The boom of our spraying robot is two aluminium beams, each 40 × 40 mm, with axes at z 552 and z 625. Only the lower one is held by the lift. They are joined at their ends, 548 mm from the middle, and need a joint at the middle too, on their flush rear faces. Each beam has M6 threads on its axis, 20 mm either side of the middle.

Gear racks on the upper beam's rear start 49 mm from the middle, on both sides. Spray heads run along them. Behind the beams each head has a pinion in a guard that reaches 15.5 mm either side of the pinion's axis, between z 585 and z 614. The guard starts 0.8 mm behind the beams' rear faces. Normal travel ends with the axis 72.5 mm from the middle. If control fails, a head must be stopped before its pinion runs off the rack.

Load from the upper beam, on bumps: 330 N downward and 300 N forward, since the heads hang in front. 100 a year.

One flat plate can be both joint and stop. I make it 92 mm wide, so its edges stand 46 mm from the middle. A runaway head's guard meets the edge with the pinion's axis at 61.5 mm. That is 11 mm past normal travel, and still 12.5 mm inside the rack's end. The edge also clears the racks by 3 mm.

The height is 107 mm, which covers both beams to within 3 mm of their outer faces. Four 6.6 mm holes match the threads.

The load is light. 330 N acts 23 mm ahead of the plate's middle plane, which makes 7.6 N m, and 300 N forward over the 73 mm between the axes adds 21.9 N m. Across the two lower holes that is 29,500 / 475 = 62 MPa in 6 mm plate. Plain S235 will do, laser-cut, with its edges tumbled and powder-coated. The 5 mm corner radii keep the coating from thinning there.

CAD program (CadQuery, mm):

```python
"""Tie plate."""

import cadquery as cq

CLEAR = {3: 3.4, 4: 4.5, 5: 5.5, 6: 6.6, 8: 9, 10: 11}


def both(half):
    return (-half, half)


def grid(us, vs):
    return [(u, v) for u in us for v in vs]


BEAM_Z = (552, 625)
TIE_T, TIE_SCREWS = 6, grid(both(20), BEAM_Z)

plate = (
    cq.Workplane("XZ")
    .center(0, sum(BEAM_Z) / 2)
    .rect(2 * 46, BEAM_Z[1] - BEAM_Z[0] + 2 * 17)
    .extrude(-TIE_T)
    .edges("|Y")
    .fillet(5)
    .copyWorkplane(cq.Workplane("XZ"))
    .pushPoints(TIE_SCREWS)
    .hole(CLEAR[6])
)

result = plate
```
